We need the lower body of a clamp that joins two bare stranded conductors, 100,000 a year. Take the bolt axis as x = 0 and the conductors' undersides as z = 0.

- **Conductors:** parallel, at x = ±12.35 mm, each 7.4 to 13.4 mm across. Stop them from rolling outwards.
- **Bolt:** 3/8-16, from above. It pulls up with 10.5 kN while each conductor pushes down with about half of that. The fitter has one wrench, so nothing below can be held. Give it at least 9.5 mm of thread.
- **Cap above:** 37.2 mm wide, with R1.1 tips; it must not turn with the bolt. Its central channel is 13.9 mm wide at the mouth, with a roof 4.7 mm above the conductors' tops.

This body must be able to carry 300 A between the conductors by itself, outdoors. Stay within 50 mm wide, 45 mm long and 40 g.

Grooves, ridge and walls run parallel to the conductors, so one extruded W, sawn to 38.1 mm, does the work. Aluminium 6061-T6 keeps it near 31 g.

The bolt needs its thread in this part, so a ridge rises between the grooves. It is 11.1 mm wide, which clears the cap's channel by 1.4 mm a side but leaves only 0.8 mm beside the thread at the top. About 10.1 mm of thread remains below the countersink.

The grooves have a 7.2 mm radius outside and 6.8 mm on the ridge's side, so a 13.4 mm conductor reaches the bottom. Walls 2.3 mm thick keep the conductors in and leave the cap 0.9 mm a side.

Under each groove, 4.7 × 38.1 = 179 mm² carries 300 A at 1.7 A/mm². Beside the thread, bending gives 64.8 N m / 506 mm³ = 128 MPa, against a least yield of 240. A clear conversion coat slows corrosion but can't break the oxide on the conductors, so the grooves are dosed with oxide inhibitor grease, whose zinc grit breaks through it while the grease seals out air and water.

The model, in build123d:

```python
"""Base. Here z = 0 is its underside; the conductors' undersides, the brief's z = 0, lie at z = 4.7."""

from math import asin, cos, degrees, radians
from build123d import *

LENGTH = 38.1  # both profiles, along the conductors
WIDTH = 43.7
WALL_HEIGHT = 17.5
WALL = 2.3
GROOVE_R = 7.2
RIDGE_HEIGHT = 11.9  # level with the grooves' centres
RIDGE_EDGE_R = 0.4
RIDGE_FLANK_R = GROOVE_R - RIDGE_EDGE_R  # a little full, for 0.8 of metal beside the thread
COUNTERSINK_D = 10  # lead-in for the bolt
ARCH_R = 40  # hollow underside
CORNER_R = WALL + GROOVE_R
GROOVE_X = WIDTH / 2 - CORNER_R
ARCH_ANGLE = degrees(asin(GROOVE_X / (ARCH_R + CORNER_R)))
ARCH_RISE = (ARCH_R + CORNER_R) * (1 - cos(radians(ARCH_ANGLE)))
THREAD_D = 9.525


def base_section():
    """The extruded W, standing on y = 0."""
    with BuildSketch() as section:
        with BuildLine():
            arch = JernArc((0, ARCH_RISE), (1, 0), ARCH_R, -ARCH_ANGLE)
            corner = JernArc(arch @ 1, arch % 1, CORNER_R, 90 + ARCH_ANGLE)
            outside = Line(corner @ 1, (WIDTH / 2, WALL_HEIGHT - WALL / 2))
            tip = JernArc(outside @ 1, outside % 1, WALL / 2, 180)
            inside = Line(tip @ 1, (WIDTH / 2 - WALL, RIDGE_HEIGHT))
            groove = JernArc(inside @ 1, inside % 1, GROOVE_R, -90)
            flank = JernArc(groove @ 1, groove % 1, RIDGE_FLANK_R, -90)
            edge = JernArc(flank @ 1, flank % 1, RIDGE_EDGE_R, 90)
            Line(edge @ 1, (0, RIDGE_HEIGHT))
            Line((0, RIDGE_HEIGHT), arch @ 0)
        make_face()
        mirror(about=Plane.YZ)
    return section.sketch


with BuildPart() as base:
    with BuildSketch(Plane.XZ):
        add(base_section())
    extrude(amount=LENGTH / 2, both=True)
    with Locations((0, 0, RIDGE_HEIGHT)):
        CounterSinkHole(THREAD_D / 2, COUNTERSINK_D / 2, counter_sink_angle=90)  # tapped through 3/8-16 UNC-2B, ASME B1.1

result = base.part
```
